A box-shaped carriage climbs a column and carries a sliding boom; this wall faces the column. Positions are (across, up) from the column's centreline and the boom's axis. The wall fills a frame from −460 to 460 and from −175 to 790. Four guide blocks, 86 wide with seats 98 long, sit at (±210, −95) and (±210, 715), each with four M10 screws on 60 × 60. Each takes 19 kN sideways. The boom's blocks, on the opposite wall at (±390, −115) and (±390, 175), have the same screws, which are reached through this wall. A Ø92 bearing barrel passes at (360, 26), and its plate takes four M10 screws at 290 and 325 across, 112 above and below the barrel's centre. The lift nuts, up to 78 to each side, dip into the wall's plane from 685 up. Two switches sit at (−300, 150) and (−300, 450), with M5 screws 26 to each side. 20 a year.

Everything refers to the four block seats, so they are milled in one clamping after the carriage is welded. The wall itself is laser-cut from 20 mm S355 plate.

Each seat is a pocket 3 deep and 86.25 wide. The block is set against the flank that is pressed while the boom reaches out, which is the opposite one at the top and at the bottom; it then carries 19,000 / (3 × 98) = 65 MPa. When the boom runs back to the other side, the load turns round, and the screws hold it by friction: four M10 of class 12.9, tightened to 40 kN each, hold 4 × 40 × 0.15 = 24 kN. The pocket is 114 long, so its round corners stay clear of the block's seat.

Sixteen Ø22 holes let the Ø16 heads of the boom's block screws and their key through. The barrel's hole is Ø104, which leaves 6 mm all round for adjusting the drive. A notch at the top, 170 wide and 130 deep, clears the nuts by 7 mm at the sides and 25 below. A window of 240 × 500 in the middle takes out about 19 kg.

CAD program (CadQuery, mm):

```python
"""Carriage back."""

import cadquery as cq


def grid(xs, ys):
    return [(x, y) for x in xs for y in ys]


def both(size, middle=0):
    return (middle - size, middle + size)


def around(centres, pattern):
    return [(x + u, y + v) for x, y in centres for u, v in pattern]


CLEAR = {3: 3.2, 5: 5.5, 6: 6.6, 8: 9, 10: 11, 12: 13.5, 16: 17.5}  # ISO 273, medium, but fine for M3
shallow_seat = 3
seat_corner = 7
seat_beyond = 8
lift_rail_y = 210
block_w = 86
block_seat_l = 98
block_holes = grid(both(30), both(30))  # M10
guide_play = 0.25  # across the seat of a rail or block; the fitter sets it against one flank before he tightens its screws
switch_holes = grid(both(26), [0])
boom_rail_zs = (-115, 175)
boom_block_y = 390
traverse_y = 360
traverse_z = 26
carriage_half = 480
carriage_t = 20
carriage_low = -195
carriage_high = 815
yoke_plate_t = 25
lift_block_zs = (-95, 715)
access_d = 22
adjuster_holes = grid((35, 70), both(112))
lift_switch_y, lift_switch_zs = -300, (150, 450)


def pockets(centres, size, depth, r):
    """Milled seats with round corners, from z = 0 upward."""
    return cq.Workplane("XY").pushPoints(centres).rect(*size).extrude(depth).edges("|Z").fillet(r)


lift_block_spots, boom_block_spots = grid(both(lift_rail_y), lift_block_zs), grid(both(boom_block_y), boom_rail_zs)
lift_switch_spots = grid([lift_switch_y], lift_switch_zs)
block_pocket = (block_w + guide_play, block_seat_l + 2 * seat_beyond)  # across the rail, and along it
adjuster_spots = [(traverse_y - x, traverse_z + y) for x, y in adjuster_holes]

bottom = carriage_low + carriage_t
top = carriage_high - yoke_plate_t

result = (
    cq.Workplane("XY")
    .moveTo(0, (bottom + top) / 2)
    .rect(2 * (carriage_half - carriage_t), top - bottom)
    .extrude(carriage_t)
    .pushPoints([(traverse_y, traverse_z)])
    .circle(104 / 2)
    .cutBlind(carriage_t)
    # room for the nuts
    .moveTo(0, top - 130 / 2)
    .rect(2 * 85, 130)
    .cutBlind(carriage_t)
    .cut(pockets([(0, (60 + 560) / 2)], (2 * 120, 560 - 60), carriage_t, 40))
    .pushPoints(around(lift_block_spots, block_holes))
    .circle(CLEAR[10] / 2)
    .cutBlind(carriage_t)
    .pushPoints(around(boom_block_spots, block_holes))
    .circle(access_d / 2)
    .cutBlind(carriage_t)
    .pushPoints(adjuster_spots)
    .circle(10 / 2)
    .cutBlind(carriage_t)
    .pushPoints(around(lift_switch_spots, switch_holes))
    .circle(5 / 2)
    .cutBlind(carriage_t)
    .cut(pockets(lift_block_spots, block_pocket, shallow_seat, seat_corner))
)
```
